We need the small tilting head that carries a suction cup and leads vacuum to it. Put the datum where the tilt axis, x, crosses the cup's axis, z.

The head is held in a split clamp with a 14 mm H8 bore, from x = 9 to 17. The setter tilts it by hand, and it must not fall out when the clamp is loose. A fixed foot lies 12 mm below the datum, and the head must swing past it.

The hose elbow has a G1/8 stud and should stay on the tilt axis, so that tilting doesn't drag the hose. Its sealing ring is 15 mm across. The cup's fitting, also G1/8, points up and needs a flat seat 15 mm wide. Both studs enter about 5 mm. Vacuum is 60 kPa, and the cup pulls with up to 32 N. Make 480 a year, for damp shop air.

The hose has to stay on the tilt axis, so the pivot itself carries the air. The head is a block with a hollow spigot, in one piece of 6061-T6. Spigot and hose port are turned, then block and cup port are milled, and it is anodised.

The spigot is 13.96 mm in diameter, which leaves 2.1 mm of wall round the G1/8 thread. It ends at x = 17.5, 0.5 mm proud of the clamp, so the elbow seals on the spigot and the head still turns. The elbow's 15 mm ring is wider than the bore and keeps a loosened head in.

The block is 17 mm square and 18 mm long. Its corners are cut so that it sweeps 11.3 mm and passes the foot by 0.7 mm, while the top keeps the 15 mm flat. Both ports are tapped 10.5 mm and drilled 12 mm deep. The hose port's drill point breaks into the cup port and leaves the air an opening about 4.7 mm wide and 5.9 mm high. The program's 4 mm passage lies wholly inside the cup port, so it needs no drilling of its own.

CAD program (CadQuery, mm):

```python
"""Swivel head. Turns on its spigot, along x. Vacuum enters through the spigot and leaves upward to the cup."""

from math import radians, tan
import cadquery as cq

G18 = 9.728
G18_CORE = 8.8
PORT_THREAD, TAP_LEAD, CHIP_ROOM = 8, 2.5, 1.5  # ISO 1179-1 port: full thread, then the tap's lead, then plain hole
PORT_TAP = PORT_THREAD + TAP_LEAD
PORT_DRILL = PORT_TAP + CHIP_ROOM
PORT_SEAT = 15  # ISO 1179-1: the flat round a G1/8 port
CLAMP_BORE, FIT = 14, 0.04  # the kit's 14 mm clamp size, H8; the play comes off the shaft
SHANK_D = CLAMP_BORE - FIT
CHEEK_T = 8
BLOCK, BLOCK_L, BLOCK_CHAMFER = 17, 18, 2.5
HEAD_PASSAGE = 4
CHEEK_IN, CHEEK_OUT = BLOCK_L / 2, BLOCK_L / 2 + CHEEK_T
SPIGOT_END = CHEEK_OUT + 0.5  # proud of the cheek: the elbow seals on the spigot, and the head still turns
LEAD_IN = 0.5


def drill_point(diameter):
    return diameter / 2 / tan(radians(59))


def port(depth, passage=0, passage_depth=0):
    """The room of a G1/8 port that opens at z = 0, with the passage behind it"""
    last, end = (passage, passage_depth) if passage else (G18_CORE, depth)
    steps = [(G18 / 2, 0), (G18 / 2, -PORT_TAP), (G18_CORE / 2, -PORT_TAP), (G18_CORE / 2, -depth)]
    if passage:
        steps += [(passage / 2, -depth - drill_point(G18_CORE - passage)), (passage / 2, -end)]
    return (
        cq.Workplane("XZ")
        .polyline([(0, 0), *steps, (0, -end - drill_point(last))])
        .close()
        .revolve(360, (0, 0, 0), (0, 1, 0))
    )


SEAT_CHAMFER = (BLOCK - PORT_SEAT) / 2
BLOCK_HALF = [(BLOCK / 2 - BLOCK_CHAMFER, -BLOCK / 2), (BLOCK / 2, BLOCK_CHAMFER - BLOCK / 2),
              (BLOCK / 2, BLOCK / 2 - SEAT_CHAMFER), (PORT_SEAT / 2, BLOCK / 2)]
BLOCK_OUTLINE = BLOCK_HALF + [(-y, z) for y, z in BLOCK_HALF[::-1]]

hose_port, cup_port = port(PORT_DRILL, HEAD_PASSAGE, SPIGOT_END), port(PORT_DRILL)
spigot = (
    cq.Workplane("YZ", origin=(CHEEK_IN, 0, 0))
    .circle(SHANK_D / 2)
    .extrude(SPIGOT_END - CHEEK_IN)
    .faces(">X")
    .chamfer(LEAD_IN)
)

result = (
    cq.Workplane("YZ")
    .polyline(BLOCK_OUTLINE)
    .close()
    .extrude(BLOCK_L / 2, both=True)
    .union(spigot)
    .cut(hose_port.rotate((0, 0, 0), (0, 1, 0), 90).translate((SPIGOT_END, 0, 0)))
    .cut(cup_port.translate((0, 0, BLOCK / 2)))
)
```
